This beam grips the upper yoke of a transformer's core on the 10 kV side. The coils are pressed from it, and the active part is lifted by it. Places are from mid-length; all fittings on the lower and upper faces lie on a line 41 from the yoke side.
- Lower face, toward the coils: six M16 pressing screws at ±145, ±335 and ±625, pushing 6.5 kN each; four M16 tie rods at ±240 and ±690, with nuts 24 across.
- Upper face, 200 higher: M20 hangers at ±540, with nuts beneath; M16 bolts of two bridging plates at ±498; an M10 earth bolt 150 left of the middle, seen from the tank's side wall. M10 bolts for lead cleats come from below at 0 and ±370.
- M20 cross rods at ±640, at mid-height, pass the ends of the 1,200 long yoke.
- The hangers lift 2.4 t, shared by four. Shared evenly, the load is 12.7 kN a tie rod.
- Under hot oil, with 100 Hz hum; the tank is 1,482 long inside.
- 200 a year.

Most of the work here is in the flanges: six screws push up, four rods pull down, and two hangers lift. I use 200 x 75 channel of S355 steel, 16 thick, sawn to 1,430, drilled and tapped. It is a special order, as a rolled UPN 200 is thinner. Its web presses the yoke, and its open side leaves the nuts within reach.

The pressing screws run in threads cut in the lower flange, so no loose nut has to be held beneath it. Over 16 of thread, 6.5 kN gives about 6,500 / (π × 14.7 × 16) = 9 MPa of shear.

The tie rods load the flange most, and set the channel's thickness and steel. At 12 thick, 12.7 kN at 29 from the web, spread over the 66 left near the ends, would make 233 MPa in bending, against 235 for S235. That is a factor of 1.01, where a lift wants at least 1.5 for the crane's jerks and for screws drawn too tight. The web would be worse off, as the bending turns the corner into it: with the rod 35 from the web's middle it would make 281 MPa, and the pull would add 16, which is past yield. So web and flanges are both 16 thick. The rod is then 33 from the web's middle, and its load spreads over 62: 12,700 × 33 × 6 / (62 × 16²) = 158 MPa, and 13 of pull. In S235 that would be a factor of only 1.4; in S355 it is 2.1. The flange has less, 120 MPa. A short circuit's thrust comes on top and is to be tested.

The rods pull as hard on the two lower beams, and the upper one on the 400 V side is loaded alike, so I ask their designers for the same thickness and steel. Upper and lower beams stand 670 apart; with two flanges and two nuts a tie rod needs 670 + 2 × 16 + 2 × 14.8 = 731.6, so I ask for rods of 740 instead of 730. The beams' backs stand 238 apart, so a cross rod needs 238 + 2 × 16 + 18 = 288; its 290 would leave less than a thread beyond the nut, and I ask for 300. On the 400 V side, the forks of the cleats that hold the copper bars must open by 4 to pass over the thicker flange, and the tap changer's brackets, welded to the lower beam's web, must be 4 shorter.

The upper flange has two holes of 22 for the hangers, whose nuts bear from below. The plates, cleats and earth strap get tapped holes, M16 and M10, so each needs only a bolt from one side.

The cross rods' holes lie beyond the yoke, which stays unpierced.

The model, in CadQuery:

```python
"""HV side clamp. It lies along z, with z = 0 at mid-length; +x is up, so its flange at -x faces the coils, and its back at y = 0 faces the yoke."""

import cadquery as cq

BOTH = (-1, 1)
CLEAR = {4: 4.5, 5: 5.5, 6: 6.6, 8: 9, 10: 11, 12: 14, 16: 18, 20: 22}
LIMB_PITCH = 480
PACKETS = ((240, 83), (220, 126), (200, 156), (175, 184), (140, 211), (100, 232))  # sheet width, stack depth
CORE_DEPTH = PACKETS[-1][1]
LIMB_YS = (-LIMB_PITCH, 0, LIMB_PITCH)
CLAMP_L = 1430
CLAMP_H = 200
CLAMP_W = 75
CLAMP_T = 16  # web and flanges, of S355: the tie rods would bend a web of 12 in S235 past yield
LINER_T = 3
CLAMP_IN = CORE_DEPTH / 2 + LINER_T
ROD_OUT, TIE_ROD_YS, CROSS_ROD_Y, HANGER_Y = 160, (-690, -240, 240, 690), 640, 540
BRIDGE_BOLT = 42
STRAP_Y = 150
BLOCK_Y = 145
PRESS_SCREW = (16, 80)
HV_YS = (-370, 0, 370)
TIE_ROD_HOLES = [(-1, y, CLEAR[16]) for y in TIE_ROD_YS]
PRESS_HOLES = [(-1, y + s * BLOCK_Y, PRESS_SCREW[0]) for y in LIMB_YS for s in BOTH]
UPPER_CLAMP_HOLES = TIE_ROD_HOLES + PRESS_HOLES + [(1, s * y, d) for s in BOTH for y, d in ((HANGER_Y, CLEAR[20]), (HANGER_Y - BRIDGE_BOLT, 16))]
HV_SIDE_HOLES = UPPER_CLAMP_HOLES + [(1, -y, 10) for y in (*HV_YS, STRAP_Y)]


def channel(w, h, t, plane="XY"):
    """Section of a channel with its back on the x axis."""
    return (
        cq.Workplane(plane)
        .polyline([(-w / 2, 0), (w / 2, 0), (w / 2, h), (w / 2 - t, h), (w / 2 - t, t), (t - w / 2, t), (t - w / 2, h), (-w / 2, h)])
        .close()
    )


flange_holes = HV_SIDE_HOLES

p = channel(CLAMP_H, CLAMP_W, CLAMP_T).extrude(CLAMP_L / 2, both=True)
p = p.cut(
    cq.Workplane("XZ")
    .pushPoints([(0, s * CROSS_ROD_Y) for s in BOTH])
    .circle(CLEAR[20] / 2)
    .extrude(-CLAMP_T)
)
for side, z, d in flange_holes:
    p = p.cut(
        cq.Workplane("YZ", origin=(side * CLAMP_H / 2, ROD_OUT - CLAMP_IN, z))
        .circle(d / 2)
        .extrude(-side * CLAMP_T)
    )

result = p
```
